- Job: this one piece is the whole weekly pill box. It stores seven days' pills in a row and closes each day separately; nothing else is fitted to it.
- Contents: each day holds at least 18 mL and takes a capsule 26 mm long and 10 mm across, lying flat.
- Room when shut: 250 x 45 x 30 mm. Mass: 45 g at most.
- Hand: each closure opens by an upward thumb push of 3 to 10 N at the front, and shuts with 15 N or less.
- Loads: 50 N from a thumb on the middle of any closure; 3 N from inside when upside down.
- No gap over 0.5 mm when shut.
- All days can stand open together, clear of the mouths.
- Pills are visible from outside.
- Surroundings: 0 to 50 °C, washing by hand, food contact, about 520 openings per closure.
- Quantity: 500,000 a year.

One piece that must both hold and close points to lids on living hinges, so I use clarified, unfilled polypropylene, injection moulded with the lids lying open. The webs are 0.3 mm thick and 1.5 mm across the fold, beside 1.4 mm walls.

A 31 mm pitch gives 30 x 31.2 mm mouths, 22.6 mm deep: 20.6 mL after 1 degree of draft, in a box 218.8 mm long. The lids are also 1.4 mm thick in the middle, for the 50 N thumb. They lie on the rim all round, and a 2 mm deep rib centres each in its mouth.

At the front, a 0.24 mm bead on the lid clicks under an equal catch inside the wall. The lip is moulded 0.25 mm forward, so the latch stays sprung. Holding faces at 50 degrees let it open at an estimated 6.6 N, to be tested. The tab stands out 2.5 mm for the thumb. The catch strips off the core; a slide frees the beads.

The model, in FreeCAD:

```python
"""Tray. The whole moulding, with its lids shut or lying open."""

from math import degrees, pi, radians, sqrt, tan
import FreeCAD as App
import Part
from FreeCAD import Vector

DAYS = ["Sunday", "Monday", "Tuesday", "Wednesday", "Thursday", "Friday", "Saturday"]
PITCH = 31
WALL = 1.4
DRAFT = 1
DEPTH = 34
HEIGHT = 24
DIVIDER = 1
CORNER_R = 1.5
FOOT_R = 0.8
MOUTH_R = 1
FLOOR_R = 0.5
LID_LAP = 0.3  # on the dividers and end walls
LID_SETBACK = 0.8  # from the front wall's face
LID_RISE = 1.8
LID_T = WALL  # no thicker than the tray, as it fills through the hinge
LID_EDGE = 0.6
LID_SLOPE_W = 3.5
LID_R = 0.5
LID_DRAFT = 8
SHOULDER_R = 5
GAP = 0.05  # drawn wherever the shut lid bears on the tray
TAB_W = 16
TAB_T = 1
TAB_OUT = 2.5
TAB_ANGLE = 75
TAB_R = 1
HOLLOW_W = 26
HOLLOW_ANGLE = 20
RIB_T = 0.9
RIB_H = 2
RIB_R = 1.2
RIB_LEAD = 0.3
RIB_PLAY = 0.1
LATCH_W = 10
BEAD_OUT = 0.24  # the catch strips from the mould as its wall gives, and a slide frees the bead
BEAD_LAND = 0.3
BEAD_R = 0.1
HOLD_ANGLE = 50  # from upright, as is the lead-in
LEAD_ANGLE = 30
LIP_LEAD = 0.6
LIP_FREE = 0.25  # moulded so much further forward than it sits: the crests overlap 0.4, and the wall stays sprung
HINGE_W = 22
WEB_T = 0.3
WEB_LAND = 1.5
WEB_BLEND = 0.25
OPEN_ANGLE = 180
LENGTH = len(DAYS) * PITCH - DIVIDER + 2 * WALL
DAY_X = [(i - (len(DAYS) - 1) / 2) * PITCH for i in range(len(DAYS))]
MOUTH_W, MOUTH_D = PITCH - DIVIDER, DEPTH - 2 * WALL
FRONT, REAR = -DEPTH / 2, DEPTH / 2
RIB_FRONT, RIB_REAR = -MOUTH_D / 2 + BEAD_OUT + GAP, MOUTH_D / 2 - GAP
HOLD_H = BEAD_OUT / tan(radians(HOLD_ANGLE))
LEAD_RUN = 1 / tan(radians(LEAD_ANGLE))  # height of a lead-in for each mm of its width
CATCH_H = BEAD_OUT * LEAD_RUN + BEAD_LAND  # from the rim to the holding face
FOLD_R = WEB_LAND / pi
FOLD_Y, FOLD_Z = REAR + WEB_BLEND, HEIGHT + GAP / 2
SHUT = App.Placement(Vector(0, 0, HEIGHT + GAP), App.Rotation())
OPEN = App.Placement(Vector(0, 2 * FOLD_Y + WEB_LAND, HEIGHT), App.Rotation(Vector(1, 0, 0), OPEN_ANGLE))


def rounded(width, depth, radius):
    """A rectangle with round corners."""
    x, y = width / 2, depth / 2
    return [(-x, -y, radius), (x, -y, radius), (x, y, radius), (-x, y, radius)]


def drafted(plan, height, draft):
    """A solid that rises from z = 0 and narrows upwards.

    The plan is convex and runs anticlockwise, each corner as (x, y, radius).
    """
    up = Vector(0, 0, height)
    inset = height * tan(radians(draft))
    corners = [Vector(x, y, 0) for x, y, radius in plan]
    normals = [(b - a).cross(Vector(0, 0, 1)).normalize()
               for a, b in zip(corners, corners[1:] + corners[:1])]
    faces, foot, head = [], [], []
    low, high = [], []

    # Corners
    for i, corner in enumerate(corners):
        radius = plan[i][2]
        n1, n2 = normals[i - 1], normals[i]
        mitre = (n1 + n2) * (1 / (1 + n1.dot(n2)))
        if radius:
            centre = corner - mitre * radius
            spokes = [n1, (n1 + n2).normalize(), n2]
            low.append([centre + n * radius for n in spokes])
            high.append([centre + up + n * (radius - inset) for n in spokes])
            foot.append(Part.Arc(*low[i]).toShape())
            head.append(Part.Arc(*high[i]).toShape())
            flank = Part.makeLine(low[i][0], high[i][0])
            faces.append(flank.revolve(centre, Vector(0, 0, 1), degrees(n1.getAngle(n2))))
        else:
            low.append([corner])
            high.append([corner + up - mitre * inset])

    # Flat sides
    for i in range(len(plan)):
        a, b = low[i - 1][-1], low[i][0]
        c, d = high[i][0], high[i - 1][-1]
        faces.append(Part.Face(Part.makePolygon([a, b, c, d, a])))
        foot.append(Part.makeLine(a, b))
        head.append(Part.makeLine(d, c))

    for edges in (foot, head):
        faces.append(Part.Face(Part.Wire(Part.sortEdges(edges)[0])))
    return Part.makeSolid(Part.makeShell(faces))


def block(width, depth, radius, height, draft=DRAFT):
    """A rounded block that hangs from z = 0 and narrows downwards."""
    solid = drafted(rounded(width, depth, radius), height, draft)
    return solid.rotated(Vector(0, 0, 0), Vector(1, 0, 0), 180)


def bottom_edges(part):
    """The edges of the part's lowest face."""
    return min(part.Faces, key=lambda face: face.CenterOfMass.z).Edges


def prism(points, along):
    """A polygon extruded along a vector."""
    return Part.Face(Part.makePolygon(points + points[:1])).extrude(along)


def each_day(part):
    """A copy of the part for each day."""
    return [part.translated(Vector(x, 0, 0)) for x in DAY_X]


def compartment():
    """The room for one day's pills."""
    room = block(MOUTH_W, MOUTH_D, MOUTH_R, HEIGHT - WALL)
    room = room.makeFillet(FLOOR_R, bottom_edges(room))
    return room.translated(Vector(0, 0, HEIGHT))


def catch():
    """The tray's half of a latch, from the rim's inner edge: lead-in, crest and holding face."""
    section = [(0, 0), (-WALL / 2, 0), (-WALL / 2, -CATCH_H - HOLD_H), (0, -CATCH_H - HOLD_H),
               (BEAD_OUT, -CATCH_H), (BEAD_OUT, BEAD_LAND - CATCH_H)]
    bar = prism([Vector(-LATCH_W / 2, y, z) for y, z in section], Vector(LATCH_W, 0, 0))
    crest_edges = [e for e in bar.Edges
                   if e.Length > LATCH_W / 2 and e.CenterOfMass.y > BEAD_OUT / 2]
    return bar.makeFillet(BEAD_R, crest_edges)


def lip(free):
    """The lid's half of a latch, from the lid's seat: holding face, crest and lead-in."""
    crest = -GAP - CATCH_H - HOLD_H
    tip = crest - BEAD_LAND - LIP_LEAD * LEAD_RUN
    back = free + RIB_T
    front = RIB_FRONT - free
    section = [(0, 0), (0, crest + HOLD_H), (-BEAD_OUT, crest), (-BEAD_OUT, crest - BEAD_LAND),
               (LIP_LEAD - BEAD_OUT, tip), (back + tip * tan(radians(DRAFT)), tip), (back, 0)]
    bar = prism([Vector(-LATCH_W / 2, front + y, z) for y, z in section], Vector(LATCH_W, 0, 0))
    crest_edges = [e for e in bar.Edges
                   if e.Length > LATCH_W / 2 and e.CenterOfMass.y < front - BEAD_OUT / 2]
    return bar.makeFillet(BEAD_R, crest_edges)


def web_root():
    """The blends from a wall's face into the web."""
    x = -HINGE_W / 2
    web = WEB_T / 2
    root = web + WEB_BLEND
    mid = WEB_BLEND * (1 - sqrt(0.5))
    section = Part.Wire([
        Part.Arc(Vector(x, 0, -root), Vector(x, mid, -web - mid), Vector(x, WEB_BLEND, -web)).toShape(),
        Part.makeLine(Vector(x, WEB_BLEND, -web), Vector(x, WEB_BLEND, web)),
        Part.Arc(Vector(x, WEB_BLEND, web), Vector(x, mid, web + mid), Vector(x, 0, root)).toShape(),
        Part.makeLine(Vector(x, 0, root), Vector(x, -WEB_BLEND, root)),
        Part.makeLine(Vector(x, -WEB_BLEND, root), Vector(x, -WEB_BLEND, -root)),
        Part.makeLine(Vector(x, -WEB_BLEND, -root), Vector(x, 0, -root)),
    ])
    return Part.Face(section).extrude(Vector(HINGE_W, 0, 0))


def base():
    """Floor, walls and dividers, with each day's half of the latch and root of the hinge."""
    body = block(LENGTH, DEPTH, CORNER_R, HEIGHT)
    body = body.makeFillet(FOOT_R, bottom_edges(body)).translated(Vector(0, 0, HEIGHT))
    catches = each_day(catch().translated(Vector(0, FRONT + WALL, HEIGHT)))
    roots = each_day(web_root().translated(Vector(0, REAR, FOLD_Z - FOLD_R)))
    return body.cut(each_day(compartment())).multiFuse(catches + roots).removeSplitter()


def lid_hollow():
    """The shallow room under a lid's top."""
    height = LID_RISE - LID_T
    top = HOLLOW_W / 2 - height / tan(radians(HOLLOW_ANGLE))
    section = [(-HOLLOW_W / 2, 0), (HOLLOW_W / 2, 0), (top, height), (-top, height)]
    return prism([Vector(x, RIB_FRONT + RIB_T, z) for x, z in section],
                 Vector(0, RIB_REAR - RIB_FRONT - 2 * RIB_T, 0))


def tab():
    """The thumb tab, with a round nose."""
    reach = RIB_FRONT - FRONT + TAB_OUT
    nose = TAB_W / 2 - reach / tan(radians(TAB_ANGLE))
    plan = [(-TAB_W / 2, RIB_FRONT, 0), (-nose, RIB_FRONT - reach, TAB_R),
            (nose, RIB_FRONT - reach, TAB_R), (TAB_W / 2, RIB_FRONT, 0)]
    x = -TAB_W
    tip = RIB_FRONT - reach
    front, back = tip + TAB_T / 2, RIB_FRONT + TAB_T
    profile = Part.Wire([
        Part.Arc(Vector(x, front, 0), Vector(x, tip, TAB_T / 2), Vector(x, front, TAB_T)).toShape(),
        Part.makeLine(Vector(x, front, TAB_T), Vector(x, back, TAB_T)),
        Part.makeLine(Vector(x, back, TAB_T), Vector(x, back, 0)),
        Part.makeLine(Vector(x, back, 0), Vector(x, front, 0)),
    ])
    return drafted(plan, TAB_T, DRAFT).common(Part.Face(profile).extrude(Vector(2 * TAB_W, 0, 0)))


def lid(free=0):
    """One lid, with its seat at z = 0 and its lip that much forward of where it sits."""
    side = MOUTH_W / 2 + LID_LAP
    top = side - LID_SLOPE_W
    # Cap
    outline = [(-side, 0), (side, 0), (side, LID_EDGE), (top, LID_RISE), (-top, LID_RISE), (-side, LID_EDGE)]
    section = prism([Vector(x, -DEPTH, z) for x, z in outline], Vector(0, 2 * DEPTH, 0))
    shoulders = [e for e in section.Edges if e.Length > DEPTH and e.CenterOfMass.z > LID_RISE / 2]
    section = section.makeFillet(SHOULDER_R, shoulders)
    cap = drafted(rounded(2 * side, DEPTH - LID_SETBACK, LID_R), LID_RISE, LID_DRAFT)
    cap = cap.translated(Vector(0, LID_SETBACK / 2, 0)).common(section)
    cap = cap.cut(lid_hollow()).fuse(tab())
    # Rib and latch lip
    rib_w, rib_d = MOUTH_W - 2 * RIB_PLAY, RIB_REAR - RIB_FRONT
    rib = block(rib_w, rib_d, RIB_R, RIB_H)
    rib = rib.makeChamfer(RIB_LEAD, bottom_edges(rib))
    rib = rib.cut(block(rib_w - 2 * RIB_T, rib_d - 2 * RIB_T, RIB_R - RIB_T, RIB_H, -DRAFT))
    rib = rib.translated(Vector(0, (RIB_FRONT + RIB_REAR) / 2, 0))
    root = web_root().translated(Vector(0, REAR, FOLD_R - GAP / 2))
    return cap.multiFuse([rib, lip(free), root]).removeSplitter()


shut = True

# Hinge webs, folded or flat
if shut:
    day_lid = lid()
    day_lid.Placement = SHUT
    inner, outer = FOLD_R - WEB_T / 2, FOLD_R + WEB_T / 2
    web = Part.makePolygon([
        Vector(-HINGE_W / 2, FOLD_Y, FOLD_Z - outer),
        Vector(HINGE_W / 2, FOLD_Y, FOLD_Z - outer),
        Vector(HINGE_W / 2, FOLD_Y, FOLD_Z - inner),
        Vector(-HINGE_W / 2, FOLD_Y, FOLD_Z - inner),
        Vector(-HINGE_W / 2, FOLD_Y, FOLD_Z - outer),
    ])
    hinge = Part.Face(web).revolve(Vector(0, FOLD_Y, FOLD_Z), Vector(1, 0, 0), 180)
else:
    day_lid = lid(LIP_FREE)
    day_lid.Placement = OPEN
    hinge = Part.makeBox(HINGE_W, WEB_LAND, WEB_T,
                         Vector(-HINGE_W / 2, FOLD_Y, FOLD_Z - FOLD_R - WEB_T / 2))

tray = base().multiFuse(each_day(day_lid) + each_day(hinge)).removeSplitter()

result = tray
Part.show(result)
```
